A camera head turns about a fixed upright post, and this hub carries the head on the post's two bearings. Take the top of the head's 6 mm floor plate as datum. The plate has a 38 mm hole and four M4 threads on a 52 mm circle, reached from below. The bearings are 20 x 32 x 7 mm; the upper one's top face must be 5 mm above the datum, because an encoder ring rests on it and widens 1 mm higher. Below the plate there is a well 72 mm across, and the post's flange begins 27 mm down. The head weighs about 5 kg, and a push of up to 110 N can come 87 mm above the datum. It turns slowly, in a sealed neck. We make 100 robots a year, with one hub in each.

Two bearing seats on one axis make this a turned part, cut from 6061 bar and bored from both ends.

I set the bearings as far apart as the room allows. The hub runs from 25 mm below the datum, 2 mm clear of the post's flange, to 5 mm above it, with a bearing flush at each end. Their middles are then 23 mm apart. A push of 110 N, 85.5 mm above the upper one, puts 409 N on the lower bearing and 519 N on the upper.

The seats are 0.01 mm under 32 mm, and the 29 mm bore between them leaves shoulders for the outer rings. A 37.8 mm spigot centres the hub in the plate. The 62 x 5 mm flange bears against the plate from below and has four 4.5 mm holes. The barrel under it is 42 mm across, which leaves 5 mm round the lower bearing.

The part in FreeCAD (millimetres):

```python
"""Pan hub."""

import math
import FreeCAD as App
import Part
from FreeCAD import Vector

CLEARANCE = {3: 3.4, 4: 4.5, 5: 5.5, 6: 6.6, 8: 9, 12: 12.5}
BEARING = {"6204": (20, 47, 14), "6001": (12, 28, 8), "6804": (20, 32, 7), "6805": (25, 37, 7), "6807": (35, 47, 7), "688": (8, 16, 5)}
PILOT_FIT = 0.2  # comes off a spigot in a cut hole
SEAT_GRIP = 0.01  # goes on a bearing's shaft (k6) and comes off its housing (M7)
EDGE = 0.5  # lead-in chamfers
HEAD_WALL = 6
BOSS_D = 38
BOSS_H = 5
PAN_HUB_D, PAN_HUB_FLANGE, PAN_HUB_PCD, PAN_HUB_LOW = 42, (62, 5), 52, -25


def on_circle(diameter, count, z, start=45):
    angles = [math.radians(start + 360 * k / count) for k in range(count)]
    return [Vector(diameter / 2 * math.cos(a), diameter / 2 * math.sin(a), z) for a in angles]


def lands(start, *steps, bore=False, edge=EDGE):
    """A turned contour as (diameter, z), from steps of (diameter, end); free corners are chamfered."""
    points, way = [], -1 if bore else 1
    for k, (d, end) in enumerate(steps):
        first, last = (not 0 <= j < len(steps) or way * (d - steps[j][0]) > 2.5 * edge for j in (k - 1, k + 1))
        points += [(d - 2 * way * edge, start), (d, start + edge)] if first else [(d, start)]
        points += [(d, end - edge), (d - 2 * way * edge, end)] if last else [(d, end)]
        start = end
    return points


def turned(outside, inside):
    """Half section between two contours, revolved about z."""
    points = [Vector(d / 2, 0, z) for d, z in outside + inside[::-1]]
    section = Part.Face(Part.makePolygon(points + points[:1]))
    return section.revolve(Vector(0, 0, 0), Vector(0, 0, 1), 360)


SEAT_D, SEAT_W = BEARING["6804"][1] - SEAT_GRIP, BEARING["6804"][2]
PAN_HUB_OUTSIDE = lands(PAN_HUB_LOW, (PAN_HUB_D, -HEAD_WALL - PAN_HUB_FLANGE[1]), (PAN_HUB_FLANGE[0], -HEAD_WALL), (BOSS_D - PILOT_FIT, BOSS_H))
PAN_HUB_INSIDE = lands(PAN_HUB_LOW, (SEAT_D, PAN_HUB_LOW + SEAT_W), (round(SEAT_D) - 3, BOSS_H - SEAT_W), (SEAT_D, BOSS_H), bore=True)
PAN_HUB_HOLES = [Part.makeCylinder(CLEARANCE[4] / 2, PAN_HUB_FLANGE[1], point)
                 for point in on_circle(PAN_HUB_PCD, 4, -HEAD_WALL - PAN_HUB_FLANGE[1], start=0)]

hub = turned(PAN_HUB_OUTSIDE, PAN_HUB_INSIDE)
hub = hub.cut(PAN_HUB_HOLES)

result = hub
Part.show(result)
```
